A hollow ABS post at each corner of a window robot carries a turning roller outside and a sprung probe inside, and this piece keeps both from coming off. From the post's top face: the post is 21.5 mm outside and 19.1 mm inside, narrowing by 1° a side; the glass is 5.5 mm above. The probe's 16.1 mm neck slides through, and its 18.4 mm flange must stop 5 mm below the face, against 0.7 N of spring. The roller's bore is 22.1 mm, its inner shelf ends 0.3 mm below the face, and above that it is open to 23.6 mm. It has to stay on for life in water and detergent; 120,000 a year.

Two pieces are kept by one, so the ring has a flange for the roller and a skirt for the probe.

- **Flange:** 23 mm across and 1.5 mm thick. It covers the roller's 22.1 mm bore by 0.45 mm all round, leaves the roller free to turn round it with 0.3 mm to spare in the 23.6 mm recess, and stays 4 mm below the glass.
- **Skirt:** 5 mm long, so its end is the probe's upper stop. It tapers from 19 to 18.8 mm to follow the post's bore, and centres the ring.
- **Bore:** 16.6 mm, which gives the 16.1 mm neck 0.25 mm all round.

The ring is ABS like the post, so the two can be welded by ultrasound, with no screw or glue in so thin a wall. A ridge 0.4 mm high under the flange meets the middle of the post's wall and melts. The tool parts under the flange.

CAD program (CadQuery, mm):

```python
"""Corner ring. Z runs up the post's axis toward the glass; the post's top face is at RING_UNDER, Z = 80.5."""

import cadquery as cq

GLASS = 86  # height of the pane
PAD_T, PAD_PROUD = 5, 1  # the robot's cleaning pad: its thickness, and how far the glass pushes it back; the ring's top is level with its underside at rest
PLATE_TOP = GLASS + PAD_PROUD - PAD_T
WELD_RIDGE = 0.4
RING_D, RING_BORE, RING_T = 23, 16.6, 1.5
POST_D = 21.6
POST_BORE = 19
PROBE_FLANGE = (74, 75.5)


def section(*points):
    """A half section (radius, z), to be revolved about Z."""
    return cq.Workplane("XZ").polyline(points).close()


RING_UNDER = PLATE_TOP - RING_T

r, bore, skirt, seam = RING_D / 2, RING_BORE / 2, POST_BORE / 2, (POST_D + POST_BORE) / 4
ridge = [(seam + WELD_RIDGE, RING_UNDER), (seam, RING_UNDER - WELD_RIDGE), (seam - WELD_RIDGE, RING_UNDER)]
ring = section((bore + 0.05, PLATE_TOP), (r - 0.3, PLATE_TOP), (r - 0.02, PLATE_TOP - 0.3), (r, RING_UNDER), *ridge, (skirt, RING_UNDER),
               (skirt - 0.1, PROBE_FLANGE[1]), (bore, PROBE_FLANGE[1])).revolve(360, (0, 0, 0), (0, 1, 0))

result = ring
```
